The sealing band of a linear slide passes through the moving table, and something must carry it over the middle. Heights are from the floor of the table's channel, x from the table's centre.

- Band: hard stainless strip, 32 x 0.1 mm, lightly greased, sliding at up to 1,000 mm/s.
- It comes up at 11° from both sides; the two straight runs, extended, would meet 3.0 mm above the floor at x = 0.
- Bending stress in the band: 250 MPa at most.
- A cover plate lies 3.4 mm above the floor.
- The channel is 35 mm wide. Its floor is flat to x = ±13 and then falls away.
- Two holes in the floor, 3 mm across and 4.5 mm deep, at 9 mm to either side of the centre.
- The band pulls downward all the time.
- 5,000 a year.

A greased steel strip slides well on acetal, and the part is a small block, so I mould it.

- The top is an arc of R50. The band bends to 200,000 x 0.1 / (2 x 50) = 200 MPa, under the limit. Between runs at 11° this arc peaks 2.1 mm above the floor, which leaves 1.2 mm between the band and the cover.
- An arc of R50 reaches 11° at 9.5 mm from the centre. The guide is therefore 19 mm long: the band leaves it along a tangent and meets no corner.
- It is 30 mm wide, a little less than the band.
- Two pegs, 2.8 mm across and 4 mm long, drop into the holes. They only locate the guide; the band holds it down, so it needs no screw or glue.
- The mould parts at the flat underside, and the sides have 2° of draft.

CAD program (CadQuery, mm):

```python
"""Band guide."""

import cadquery as cq

LEAD_IN = 0.3
CHANNEL_Z = 54.5
GUIDE_L, GUIDE_W, PEG_Y, PEG_D, PEG_L = 19, 30, 9, 3, 4  # band guide
HUMP_Z = 56.6
HUMP_R = 50


def turned(half):
    """A solid of revolution about z from corners (radius, z)."""
    return cq.Workplane("XZ").polyline(half).close().revolve(360, (0, 0), (0, 1))


crown = HUMP_Z - CHANNEL_Z
hump = (
    cq.Workplane("XZ")
    .center(0, crown - HUMP_R)
    .circle(HUMP_R)
    .extrude(GUIDE_W, both=True)
)
guide = (
    cq.Workplane("XY")
    .placeSketch(cq.Sketch().rect(GUIDE_L, GUIDE_W).vertices().fillet(2))
    .extrude(crown + 1, taper=2)
    .intersect(hump)
)

peg = PEG_D / 2 - 0.1  # a slip fit: the band holds the guide down
pin = turned([(0, 0), (0, -PEG_L), (peg - LEAD_IN, -PEG_L), (peg, -PEG_L + 1), (peg, 0)])
for y in (-PEG_Y, PEG_Y):
    guide = guide.union(pin.translate((0, y, 0)))

result = guide
```
